An inductive M8 sensor has to see when the aluminium slide of a filling machine's vertical axis reaches the top of its travel, and this target makes it switch; 150 are needed a year, for a covered place that stays nearly dry. Take as origin the upper of two M3 threads in the slide's flat back, which lie 8 mm apart along the travel: at the top position the sensor's centre is level with it and 10.5 mm outward, with its face 2.5 mm behind the slide. The slide's upper end is 4 mm above the origin, a guide block begins 6.5 mm inward and a wall stands 20 mm outward.

An M8 inductive sensor has its full range only on steel, and the slide is aluminium, so the target is a small steel plate. Galvanised sheet is enough for a covered place, and the laser cuts outline and holes together.

At 1.5 mm thick it leaves 1 mm to the sensor's face, within range and still clear of it.

The plate is 16 mm along the travel and 20 across. It ends flush with the slide's upper end, 4 mm above the upper hole, so at the top position it covers the whole 8 mm face. Outward it reaches 15.5 mm, 1 mm past the sensor's edge and 4.5 short of the wall. Inward it stops 2 mm from the guide block.

The two 3.4 mm holes keep it from turning, and their screw heads pass beside the sensor.

The part in CadQuery (millimetres):

```python
"""Z flag. x runs up the travel, y outward, and z = 0 is the slide's back, with the sensor on the -z side.

The brief's origin, the upper M3 thread, is at (40, 22.5, 0).
"""

import cadquery as cq

CLEAR = {3: 3.4, 4: 4.5, 5: 5.5, 6: 6.6}
THIN = 1.5
FLAG_HOLES = [(32, 22.5), (40, 22.5)]

flag = (
    cq.Workplane("XY")
    .center(36, 28)
    .rect(16, 20)
    .extrude(-THIN)
    .edges("|Z")
    .fillet(2)
    .faces(">Z")
    .workplane(origin=(0, 0, 0))
    .pushPoints(FLAG_HOLES)
    .hole(CLEAR[3])
)

result = flag
```
